A servo sets the pitch of a tail rotor by pushing a ring along the rotor shaft. This lever passes the push on. Its pivot axis is the datum.

- Pivot: a lug 35 mm wide that ends 4 mm behind the axis, with a 4 mm shoulder screw in each side. Its shoulder is 6 mm long.
- Ring: also 35 mm wide, 24 mm in front of the pivot, with a 4 mm pin on each side, which is the same shoulder screw. It moves in a straight line, 5.2 mm each way, square to the lever.
- Servo rod: the centre of its ball is 60 mm behind the pivot and 34 mm to one side of the middle. The ball stands 6 mm off its seat on an M4 screw.
- The rod pushes with 80 N for long periods and 240 N at the peak.
- Little play, as it shows in the steering.
- Outdoors; 100 a year.

The arms of 60 and 24 mm turn 240 N at the ball into 600 N at the ring. The lever has to straddle both lug and ring, so it is a fork with 35.2 mm between its arms, milled from 7075 to a thickness of 8 mm.

Each arm is 5.8 mm wide, 0.2 mm less than the shoulders are long, so that the screws' heads don't pinch it. The weakest section is at the pivot, where a 4 mm hole takes out the middle. What remains has a modulus of 54 mm³. If one arm carried the whole 600 N × 24 mm, it would see 267 MPa, about half the yield.

The ring moves straight while the fork swings about 12°, so its pins drift outwards by 24 / cos 12.2° − 24 = 0.55 mm. The fork therefore has slots, 4.04 mm wide for little play, with 1 mm of room outwards. The fork closes 9 mm behind the pivot, clear of the lug. From there a tail runs out to the ball's seat, 28 mm to the side.

CAD program (CadQuery, mm):

```python
"""Tail lever. The origin lies on its pivot; y runs along the pivot's axis towards the ball's side, and x points to the rear. The two pins of the ring, here called slider, run in the slots of its fork."""

import cadquery as cq

BALL_STAND = 6
SLIDER_HALF = 17.5
LEVER_FORK, LEVER_ARM, LEVER_HALF, LEVER_BALL_Z = 24, 60, 4, 34  # the forked lever pushes the slider on its axis


def outline(corners, low, high):
    """A plate through corners (x, y, radius), from low to high."""
    plate = cq.Workplane("XY", origin=(0, 0, low)).polyline([(x, y) for x, y, _ in corners]).close().extrude(high - low)
    for x, y, radius in corners:
        if radius:
            corner = cq.selectors.NearestToPointSelector((x, y, (low + high) / 2))
            plate = plate.edges("|Z").edges(corner).fillet(radius)
    return plate


def drill(place, d, depth):
    """A hole's tool that goes from its place towards -y."""
    return cq.Workplane("XZ", origin=place).circle(d / 2).extrude(depth)


inner, outer, seat, tip = SLIDER_HALF + 0.1, SLIDER_HALF + 5.9, LEVER_BALL_Z - BALL_STAND, -LEVER_FORK - 6
lever = outline([(tip, -outer, 1), (15, -outer, 7), (18, 12, 10), (LEVER_ARM + 5, seat - 10, 2), (LEVER_ARM + 5, seat, 1), (24, seat, 10), (10, outer, 10), (tip, outer, 1),
                 (tip, inner, 0), (9, inner, 3.5), (9, -inner, 3.5), (tip, -inner, 0)], -LEVER_HALF, LEVER_HALF)
slot = cq.Workplane("XY").box(5.4, 2 * outer, 4.04).edges("|Y").fillet(2).translate((-LEVER_FORK - 0.3, 0, 0))
lever = (
    lever
    .cut(drill((0, outer, 0), 4.02, 2 * outer))
    .cut(slot)
    .cut(drill((LEVER_ARM, seat, 0), 4, 14))
)

result = lever
```
